- Function: one of two arms that reach forward from a mast and carry a canopy with its lid, three light bars and half of a camera beam.
- Datum: y from the machine's front, z from the floor.
- Rear end: butts against the front face of a steel post at y = 736.2. The post is a square tube, 38.1 mm with a 1.5 mm wall.
- Front end: the canopy's front flange has its inner face at y = 161.2.
- The lid lies on top, at z = 1,715.8, with screws on the arm's centre line at y = 200, 450 and 700.
- The light bars hang underneath, at z = 1,677.7, with screws at y = 285, 460 and 635.
- Load: a person grabs a front corner of the canopy with 250 N. By leverage, up to 275 N then falls on one arm.
- Yearly need: 300. Indoor use.

Lid and light bars set the height at 38.1 mm, which is a stock size of square tube. I use it in S235 with a 1.5 mm wall, sawn to 574.9 mm, so that 0.1 mm stays free at the front flange.

With 275 N on its front end the arm sees 158 N m at the post. That gives about 63 MPa and bends it 1.8 mm, so nothing heavier is needed.

The six screws hold light parts and are seldom undone. ST4.2 tapping screws bite straight into the tube wall, and nuts inside a closed tube would be hard to fit. Three 3.3 mm pilot holes in the top and three in the underside are drilled in a jig before welding. The arm is coated with the finished mast.

The part in CadQuery (millimetres):

```python
"""Canopy arm. The origin is the middle of the tube, which lies at y = 448.8 and z = 1,696.7 from the brief's datum."""

import cadquery as cq


def row(count, pitch, middle=0):
    return [middle + (k - (count - 1) / 2) * pitch for k in range(count)]


SHEET = 1.21
SEAM = 0.1  # gap at a welded edge
TUBE, TUBE_WALL, TUBE_R = 38.1, 1.5, 3
TAPPING_PILOT = 3.3  # for ST4.2
WALL_Y = 735
CANOPY_Y = 160
MAST_Y = WALL_Y + SHEET + TUBE / 2
ARM_Y = (CANOPY_Y + SHEET + SEAM, MAST_Y - TUBE / 2)
LED_Y = row(3, 175, 460)
LID_SCREWS = (200, 450, 700)

CANOPY_ARM_L, CANOPY_ARM_Y = ARM_Y[1] - ARM_Y[0], sum(ARM_Y) / 2

bore = (
    cq.Workplane("XY")
    .box(TUBE - 2 * TUBE_WALL, CANOPY_ARM_L, TUBE - 2 * TUBE_WALL)
    .edges("|Y")
    .fillet(TUBE_R - TUBE_WALL)
)

arm = (
    cq.Workplane("XY")
    .box(TUBE, CANOPY_ARM_L, TUBE)
    .edges("|Y")
    .fillet(TUBE_R)
    .cut(bore)
    .copyWorkplane(cq.Workplane("XY", origin=(0, 0, TUBE / 2)))
    .pushPoints([(0, y - CANOPY_ARM_Y) for y in LID_SCREWS])
    .circle(TAPPING_PILOT / 2)
    .cutBlind(-TUBE_WALL)
    .copyWorkplane(cq.Workplane("XY", origin=(0, 0, -TUBE / 2)))
    .pushPoints([(0, y - CANOPY_ARM_Y) for y in LED_Y])
    .circle(TAPPING_PILOT / 2)
    .cutBlind(TUBE_WALL)
)

result = arm
```
